On a small goggle-flown quadcopter, this part shrouds the camera and lets the pilot set its tilt by hand, from level to 35 degrees up. Measured from the tilt axis, the camera is 14 mm wide and high, its body runs 3 mm ahead and 3 mm behind, and its 10.2 mm lens rim lies 7.8 to 11 mm ahead; an M2 screw on the axis at each side clamps it between two fixed cheeks, whose inner faces are 16 mm apart and whose 1.5 mm walls rise 3.7 mm above the axis. Each cheek has a level ledge 1.96 mm below the axis, 5 mm long each way and reaching in to 7.15 mm from the centre, which must stop the tilt at both ends; a plug enters the camera's back, knocks reach 20 N from above or the side, and 50,000 are needed a year.

Knocks and low mass point to moulded polypropylene, which bends and comes back. The shell is about 0.9 mm thick over the camera, thicker at the sides where the ears join, and open behind, so the camera slides in, its plug stays reachable and one core forms the inside.

The lens rim passes a 10.4 mm hole with 0.1 mm to spare all round. Two ears about 0.9 mm thick fill the gap between camera and cheeks. Each carries a 3.6 mm boss that reaches 8 mm from the centre, so the screws clamp at the pivot and friction holds the angle.

The ears' lower edges are the stops. The front edge lands on the ledge at level and the rear edge at 35 degrees. The ears lean 0.7 degrees so that they leave the core.

The hood's edge passes 5.6 mm above the axis, clear of the 3.7 mm cheeks. A 4.8 x 6.2 mm opening in the dished top vents the camera. That opening and the two bosses need slides, three in all.

The part in FreeCAD (millimetres):

```python
"""Pod."""

import math
import FreeCAD as App
import Part
from FreeCAD import Vector

WALL = 0.9
CHEEK_X = 8
PIVOT_CLEAR = 2.2
POD = [(-11.5, 6.4, 6.4, -6.4, 0), (-10.4, 7.1, 7.3, -6.8, 0.3), (-8.8, 8.0, 8.5, -7.3, 0.9), (-6.5, 8.9, 9.9, -7.7, 1.9),
       (-3.8, 9.5, 11.2, -8.0, 3.0), (-0.5, 9.8, 12.3, -8.2, 4.2), (3, 10.0, 13.0, -8.4, 5.0), (6.5, 10.1, 13.3, -8.5, 5.4),
       (10.5, 10.2, 13.4, -8.6, 5.6)]
POD_ROOM = [(-10.2, 6.0, 6.2, -5.9, 0.3), (-8.5, 7.1, 7.6, -6.5, 0.9), (-6.3, 8.0, 9.0, -6.9, 1.9), (-3.7, 8.7, 10.3, -7.2, 3.0),
            (-0.5, 9.0, 11.4, -7.4, 4.2), (3, 9.2, 12.2, -7.6, 5.0), (6.5, 9.3, 12.5, -7.7, 5.4), (11, 9.4, 12.6, -7.8, 5.6)]
POD_EDGE = [(-8.3, -9), (-7.6, -2), (-5, 3), (0, 5.6), (5.5, 8), (9.5, 14)]  # the hood's lower edge, from chin to tail: y, z
LENS_BORE, NOSE_R = 10.4, 0.5
SCOOP_PATH, SCOOP_R, SCOOP_BLEND = [(-11, 7.2), (-2.5, 10.25), (12, 13.4)], 16, 2.5
VENT_Y, VENT_W, VENT_L, VENT_R = 2.8, 4.8, 6.2, 2
EAR_BACK = 4  # up to here the ears' roots fill the hood's sides
EAR_R, EAR_T, EAR_TOP, EAR_FRONT, EAR_HEEL, EAR_DRAFT = 1.9, 0.9, 10.5, 9.5, 5, 0.7  # two ears lie between camera and cheeks
TILT_MOST = 35
CAMERA_W = 14
CAMERA_FRONT = 3
LENS_FACE = 11


def polar(r, angle, z=0):
    return Vector(r * math.cos(math.radians(angle)), r * math.sin(math.radians(angle)), z)


def egg(y, half, top, bottom, mid):
    """A section of the pod: two half ellipses that meet at its widest line."""
    turns = [math.radians(a) for a in range(-90, 270, 30)]
    outline = Part.BSplineCurve()
    outline.interpolate(
        Points=[Vector(half * math.cos(t), y, mid + math.sin(t) * (top - mid if math.sin(t) > 0 else mid - bottom)) for t in turns],
        PeriodicFlag=True)
    return Part.Wire([outline.toShape()])


def scoop(drop):
    """The dish in the pod's top, lowered by drop: an arc swung along an arc."""
    points = [Vector(0, y, z - drop) for y, z in SCOOP_PATH]
    path = Part.Arc(*points).toShape()
    up = Vector(1, 0, 0).cross(path.tangentAt(path.FirstParameter))

    def at(x, y):
        return points[0] + Vector(x, 0, 0) + up * y

    half = CHEEK_X
    rise = SCOOP_R - math.sqrt(SCOOP_R ** 2 - half ** 2)
    arc = Part.Arc(at(-half, rise), at(0, 0), at(half, rise)).toShape()
    rim = Part.makePolygon([at(half, rise), at(half, 5), at(-half, 5), at(-half, rise)])
    profile = Part.Wire([arc] + rim.Edges)
    return Part.Wire([path]).makePipeShell([profile], True, False)


def pod_room():
    """The inside of the pod, between the roots of its ears."""
    room = Part.makeLoft([egg(*row) for row in POD_ROOM], True, False, False, 8)
    room = room.cut(scoop(WALL))
    inside = (CAMERA_W + EAR_T) / 2
    for x in (-inside - CAMERA_W, inside):
        room = room.cut(Part.makeBox(CAMERA_W, 2 * CAMERA_W, 2 * CAMERA_W, Vector(x, EAR_BACK - 2 * CAMERA_W, -CAMERA_W)))
    return room


def pod_underside(reach):
    """All that lies under and behind the hood's edge."""
    chin, tail = POD_EDGE[0], POD_EDGE[-1]
    edge = Part.BSplineCurve()
    edge.interpolate(Points=[Vector(-reach, y, z) for y, z in POD_EDGE])
    rest = [tail, (tail[0], reach), (reach, reach), (reach, -reach), (chin[0], -reach), chin]
    border = Part.makePolygon([Vector(-reach, y, z) for y, z in rest])
    return Part.Face(Part.Wire([edge.toShape()] + border.Edges)).extrude(Vector(2 * reach, 0, 0))


def pod_vent(reach):
    vent = Part.makeBox(VENT_W, VENT_L, reach, Vector(-VENT_W / 2, VENT_Y - VENT_L / 2, CAMERA_W / 2 + 2))
    return vent.makeFillet(VENT_R, [e for e in vent.Edges if e.BoundBox.ZLength > reach / 2])


def pod_ears():
    """Two flat ears from the hood down to the pivot, each with a boss that rubs on its cheek. Their lower edges land on the shelves at the ends of the tilt."""
    slope = math.tan(math.radians(EAR_DRAFT))
    inner = lambda y: Vector(CAMERA_W / 2 + slope * (y + CAMERA_FRONT), y, -CAMERA_W)
    outer = lambda y: Vector(CAMERA_W / 2 + EAR_T - slope * y, y, -CAMERA_W)
    rise = TILT_MOST - EAR_DRAFT
    instep, arch_end = polar(EAR_R, EAR_DRAFT - 90), polar(EAR_R, rise - 90)
    toe, heel = instep - polar(EAR_FRONT, EAR_DRAFT), arch_end + polar(EAR_HEEL, rise)
    arch_mid = polar(EAR_R, (EAR_DRAFT + rise) / 2 - 90)

    arch = Part.Arc(*[Vector(0, p.x, p.y) for p in (arch_end, arch_mid, instep)]).toShape()
    corners = [instep, toe, Vector(toe.x, EAR_TOP, 0), Vector(EAR_BACK, EAR_TOP, 0), heel, arch_end]
    border = Part.makePolygon([Vector(0, p.x, p.y) for p in corners])
    ear = Part.Face(Part.Wire([arch] + border.Edges)).extrude(Vector(2 * CHEEK_X, 0, 0))

    front, back = toe.x - 1, heel.x + 1
    plan = Part.makePolygon([inner(front), outer(front), outer(back), inner(back), inner(front)])
    ear = ear.common(Part.Face(plan).extrude(Vector(0, 0, 2 * CAMERA_W)))

    boss_x = CAMERA_W / 2 + EAR_T / 2
    boss = Part.makeCylinder(EAR_R - 0.1, CHEEK_X - boss_x, Vector(boss_x, 0, 0), Vector(1, 0, 0))
    ear = ear.fuse(boss).removeSplitter()
    return ear.fuse(ear.mirror(Vector(0, 0, 0), Vector(1, 0, 0)))


def pivot_pins(reach):
    return [Part.makeCylinder(PIVOT_CLEAR / 2, reach, Vector(side * (CAMERA_W / 2 - 0.5), 0, 0), Vector(side, 0, 0)) for side in (1, -1)]


def pod_skin():
    """The pod as a solid, with its lens hole and dished top."""
    skin = Part.makeLoft([egg(*row) for row in POD], True, False, False, 8)
    skin = skin.cut(Part.makeCylinder(LENS_BORE / 2, 2.5, Vector(0, 1.5 - LENS_FACE, 0), Vector(0, -1, 0)))
    nose = min(skin.Faces, key=lambda f: f.CenterOfMass.y)
    skin = skin.makeFillet(NOSE_R, nose.Edges)
    skin = skin.cut(scoop(0))
    # the dish's rim, without its end on the tail
    rim = [e for e in skin.Edges if e.CenterOfMass.z > SCOOP_PATH[0][1] and e.CenterOfMass.y < POD[-1][0] - 0.1]
    return skin.makeFillet(SCOOP_BLEND, rim)


def make_pod():
    hollow = pod_room().fuse(pod_underside(20)).removeSplitter()
    hollow = hollow.cut(pod_ears())
    pod = pod_skin().cut(hollow)
    for tool in [pod_vent(10), *pivot_pins(2)]:
        pod = pod.cut(tool)
    return pod.removeSplitter()


result = make_pod()
Part.show(result)
```
